Please design the front cover of a narrow upright slide that works in paint mist. Lengths run down from the slide's top, heights out from its back face.

The cover lies between two fixed faces at 30 and 303.4 mm. Bearing housings support it at a height of 50.5 mm, from 30 to 75 mm and from 293 mm down; both can take M3 threads. Between them a carriage travels with its face at 48.3 mm. The carriage has pads that pass on both sides, 20 mm from the middle, and carry a plate that crosses at 56 mm. Sealing bands start 18 mm from the middle, with their tops at 48.7 mm, and need an overlap.

The screw's nut travels with the carriage, and its flange reaches a height of 49.5 mm on the middle line. The nut is greased through the cover: its nipple points down the slide, and can be brought under a point on the middle line at 200 mm. One per machine, 100 machines a year.

Only 5.5 mm lies between the housings' seats and the crossing plate, so the cover is a shallow channel. It is 38 mm wide and 2 mm thick, and leaves 3.5 mm under the plate and 1 mm beside each pad. Its edges turn down to 48.9 mm: 0.6 mm above the carriage, and overlapping each band by 1 mm. They also stiffen the 218 mm free span.

That section is constant, so it is extruded in 6063-T6, sawn and drilled. The length is 272.6 mm, which leaves 0.4 mm at each end for the saw's tolerance.

Four M3 screws hold it, two in each housing, at 67 and 298 mm. Their 3.4 mm holes are plain, and the low heads stay under the plate.

A 12 mm hole at 200 mm takes a rubber plug, which may reach 2.4 mm in from the cover's outer face: that leaves 0.6 mm over the nut's flange. With the plug out, a grease gun with a slim right-angled nozzle reaches the nipple, so greasing the nut doesn't disturb the lid or the bands. Anodising finishes it.

CAD program (CadQuery, mm):

```python
"""Z lid."""

import cadquery as cq

CLEAR = {3: 3.4, 4: 4.5, 5: 5.5, 6: 6.6}  # ISO 273 medium clearance holes
SAW_GAP = 0.4  # at each end of a sawn profile that lies between two fixed faces
PORT_D = 12
Z_L = 306
Z_H = 52.5
Z_CAP_T = 2.6
Z_HEAD_L = 30
Z_LID_W = 38
Z_LID_SEAT = 50.5
Z_LID_EDGE = 48.9
Z_PORT_Y = 200  # near the top of the stroke the nut's nipple lies under this grease port, and the head plate is clear of it

Z_CAP_Y = Z_L - Z_CAP_T
Z_BODY_START, Z_BODY_END = Z_HEAD_L + SAW_GAP, Z_CAP_Y - SAW_GAP
Z_LID_SCREWS = [(x, 182.5 + y) for x in (-23 / 2, 23 / 2) for y in (-231 / 2, 231 / 2)]

out = Z_LID_W / 2

result = (
    cq.Workplane("XZ", origin=(0, Z_BODY_START, 0))
    .polyline([
        (out - 1.5, Z_LID_SEAT),
        (out - 1.5, Z_LID_EDGE),
        (out, Z_LID_EDGE),
        (out, Z_H),
        (-out, Z_H),
        (-out, Z_LID_EDGE),
        (-out + 1.5, Z_LID_EDGE),
        (-out + 1.5, Z_LID_SEAT),
    ])
    .close()
    .extrude(-(Z_BODY_END - Z_BODY_START))
    .edges("|Y and (not >Z)").fillet(0.5)
    .edges("|Y and >Z").fillet(1.5)
    .faces(">Z").workplane(origin=(0, 0, Z_H))
    .pushPoints(Z_LID_SCREWS).hole(CLEAR[3])
    .pushPoints([(0, Z_PORT_Y)]).hole(PORT_D)
)
```
